- White front of a soccer robot's chest, 4 a year: it gives the robot a light face over a black printed ABS cover.
- Datum: lower edge of the cover's front face, mm.
- Cover: 125.7 wide, 64.35 high, sides 24.6 deep, front corners chamfered by 1.3.
- Two M3 button screws in each side, heads 5.7 across and 1.65 high, sit on the cover 13 behind its face, at heights 10.5 and 46.05. They must come out without removing the plate.
- The elbows' screws pass 3.25 outside the cover's sides.
- In a fall on the chest the plate is pressed flat between floor and cover.

Backed by the cover, the plate needs no strength of its own, only toughness and a thin section where the elbows pass. White ABS sheet, 1 mm thick, suits both and bonds to an ABS cover. It is laser-cut flat, and its two wings are bent hot over a form to a 2 mm inside radius, which fits round the cover's chamfers to about 0.1 mm; the bond takes up the rest.

The plate is 61 mm high and 127.7 wide over the wings. These reach back 21 mm, enough to take in the screws.

Each screw gets a 6.5 mm hole, so its head sits on the cover and comes out freely. The head then stands 1.65 mm off the cover's side and clears the elbow's screws by 1.6 mm. On top of the plate, it would leave only 0.6. The wings' upper corners slope down by 10 mm.

CAD program (build123d, mm):

```python
"""Chest plate. The front lies on z = 0, y runs up from its lower edge, which sits 3.35 above the cover's, the wings fold back round the cover."""

from build123d import *

SERVO_W = 35.6
FLANGE_SPAN = 31.5
DISC_SPAN = 41.8
DISC_FACE = DISC_SPAN / 2
FLANGE_FACE = FLANGE_SPAN / 2
FORK_T = 2
CHEST_T = 1
THIGH = 93
SHIN = 93
SOLE_T = 6
FOOT_FORK_RISE = 34
YOKE_RISE = 31
ANKLE_Z = SOLE_T + FOOT_FORK_RISE
KNEE_Z = ANKLE_Z + SHIN
HIP_Z = KNEE_Z + THIGH
YAW_Z = HIP_Z + YOKE_RISE + DISC_FACE
PELVIS_Z = YAW_Z + FLANGE_FACE  # the cover's lower edge
SHOULDER_Z, SHOULDER_DISC_X, DECK_GAP = 368.5, 66, 0.5
DECK_Z = SHOULDER_Z - SERVO_W / 2 - DECK_GAP  # top of the torso's deck, which takes the cover's upper side screws
PITCH_X = SHOULDER_DISC_X - DISC_FACE
WALL_X = PITCH_X + FLANGE_FACE  # the walls' inner face
TORSO_X = WALL_X + FORK_T
LIP_HOLE = 10.5
FRONT_SCREW = -27
SCREW_LEVELS = (PELVIS_Z + LIP_HOLE, DECK_Z - LIP_HOLE)
CHEST_Y, CHEST_TOP, CHEST_H, CHEST_WING, CHEST_R, WING_DROP = -40, 358, 61, 21, 2, 10
HEAD_CLEAR = 6.5  # the cover's screws sink into the chest plate's wings, clear of the elbows


def round_holes(spots, d):
    with BuildSketch() as holes:
        with Locations(*spots):
            Circle(d / 2)
    return holes.sketch


def folded(span, t, cheek, radius=None):
    """A U of sheet: the base's outer face on z = 0, span between the cheeks along x, their outline given in y and z."""
    radius, box = radius or t, cheek.bounding_box()
    with BuildPart() as channel:
        with BuildSketch(Plane.XZ):
            RectangleRounded(span + 2 * t, 2 * box.max.Y + 20, radius + t, align=(Align.CENTER, Align.MIN))
            with Locations((0, t)):
                RectangleRounded(span, 2 * box.max.Y + 20, radius, align=(Align.CENTER, Align.MIN), mode=Mode.SUBTRACT)
        extrude(amount=box.size.X + abs(box.center().X), both=True)
        extrude(Plane.YZ * cheek, amount=span, both=True, mode=Mode.INTERSECT)
    return channel.part


bottom, square = CHEST_TOP - CHEST_H, CHEST_R + CHEST_T + 1
with BuildSketch() as wing:
    Polygon((0, 0), (CHEST_H, 0), (CHEST_H, square), (CHEST_H - WING_DROP, CHEST_WING), (0, CHEST_WING), align=None)
    fillet(wing.vertices().group_by(Axis.Y)[-1], 3)
    add(round_holes([(z - bottom, FRONT_SCREW - CHEST_Y + CHEST_T) for z in SCREW_LEVELS], HEAD_CLEAR), mode=Mode.SUBTRACT)
with BuildPart() as plate:
    add(folded(2 * TORSO_X, CHEST_T, wing.sketch, CHEST_R))

result = plate.part
```
